An obstacle sensor on top of a toy drone sends out infrared light of 940 nm on four sides, and one receiver has to see the echoes from all round. This piece brings them to it. The datum is the outer face of the sensor's flat roof, which is 1.1 mm thick with a 4.2 mm hole. The receiver looks straight up, in a dark box 7.9 mm high under that hole; the lowest 5 mm of the box is its own. Daylight should be kept out as far as possible. The drone has to fit a 60 mm high box, and the roof is 52 mm above its floor. Volume: 200,000 a year.

Level light has to turn down by 90°, from every side at once. A conical hollow at 45° in a clear solid does that without a mirror coating. In polycarbonate, total reflection begins at about 39°, so the bare surface reflects it all. Dyed PC passes the infrared and stops most daylight.

The head is 5.4 mm across and stands 2 mm above the roof, which keeps the drone at 54 mm. The hollow is 3.6 mm wide and 1.8 mm deep, so nearly the whole height of the head collects light. The head's rim rests on the roof and gives a face to bond.

Below it, a round pipe of 4 mm fits the hole and runs 3.6 mm down. It carries the light past the roof and ends clear of the receiver. Injection moulding forms both optical faces directly, and the pipe has draft.

The part in CadQuery (millimetres):

```python
"""Turret window. Its head stands on the outer face of the sensor's roof at z = 0. The 45 degree hollow in it mirrors level light from all sides down the pipe to the receiver."""

import math
import cadquery as cq

DRAFT = 0.75
LEAD_IN = 0.3
WINDOW_D, WINDOW_CONE_D = 5.4, 3.6
WINDOW_H, LIGHT_PIPE = 2, (4, 3.6)  # above the roof; across and long, down to the receiver


def lean(height, draft=DRAFT):
    return abs(height) * math.tan(math.radians(draft))


head, cone, pipe, length = WINDOW_D / 2, WINDOW_CONE_D / 2, LIGHT_PIPE[0] / 2, LIGHT_PIPE[1]
window = (
    cq.Workplane("XZ")
    .polyline([
        (0, -length),
        (pipe - lean(length), -length),
        (pipe, 0),
        (head, 0),
        (head, WINDOW_H - LEAD_IN / 2),
        (head - LEAD_IN / 2, WINDOW_H),
        (cone, WINDOW_H),
        (0, WINDOW_H - cone),
    ])
    .close()
    .revolve(360, (0, 0, 0), (0, 1, 0))
)

result = window
```
